This piece forms the floor and the inboard wall of a slope mower's hydraulic oil tank, about 7 litres. Measure u outboard from the tank's inboard face, v up from its underside, w rearward from the front end plate's inner face.

- End plates close the tank at w = 0 and w = 166.
- An outer shell of 2 mm aluminium forms the rest. Its top sheet has its underside at v = 343, and its lower edge meets the floor at u = 97.
- Four round feet, 25 mm in diameter, sit under the floor at u = 20 and 80, w = 20 and 146. A fifth sits on the inboard face at v = 188, w = 146.
- A drain port with a 24 mm spigot enters the floor at u = 50, w = 83.
- A baffle meets the wall at v = 139.

The oil is at 85 °C, the tank is vented, and the machine shakes and tilts to 40°. Everything must be oil-tight. We make 150 a year.

Every seam on an oil tank is a possible leak, so floor and wall are one sheet with a single bend in place of two plates and a corner weld. I use 5052-H32, 2 mm thick like the shell it is welded to; it folds without cracking and welds well.

The blank is laser-cut with the drain hole in it, 24.2 mm for the 24 mm spigot. The inside bend radius is 4 mm, so the outer curve ends 6 mm from the corner. The nearest feet start at u = 7.5 and still stand on flat metal; a radius of 6 mm would put them on the curve.

The wall stops at v = 343, under the shell's top sheet, and the floor ends at u = 97. The length is 166 mm, so both ends butt squarely on the end plates.

The part in OpenSCAD (millimetres):

```openscad
// Oil tank inner.
//
// Drawn at the machine's x and z, with z up: u = -158 - x, v = z - 417, w = y.

$fn = 96;
eps = 0.01;

SHEET = 3;
FLOOR_Z = 400;
FLOOR = FLOOR_Z + SHEET;
TANK_T = 2;
TANK_BOSS = 14;
TANK_Y = [252, 422];
TANK_PLUG = [-208, 337];
PLUG_D = 24.2;
BEND_R = 4;  // inside radius

low = -255;
inner = -158;
bottom = FLOOR + TANK_BOSS;
top = 762;
tank_long = TANK_Y[1] - TANK_Y[0] - 2 * TANK_T;

function arc(centre, r, from, to, steps = $fn / 4) =
    [for (i = [0:steps])
        let (a = from + (to - from) * i / steps)
        centre + r * [cos(a), sin(a)]];

// Section of bent sheet, in x and z
module folded(t, r) {
    bend = [inner - r - t, bottom + r + t];
    polygon(concat(
        [[low, bottom]],
        arc(bend, r + t, -90, 0),
        [[inner, top - t], [inner - t, top - t]],
        arc(bend, r, 0, -90),
        [[low, bottom + t]]
    ));
}

difference() {
    translate([0, tank_long, 0])
        rotate([90, 0, 0])
            linear_extrude(tank_long)
                folded(TANK_T, BEND_R);

    translate([TANK_PLUG[0], TANK_PLUG[1] - TANK_Y[0] - TANK_T, bottom - eps])
        cylinder(d = PLUG_D, h = TANK_T + 2 * eps);
}
```
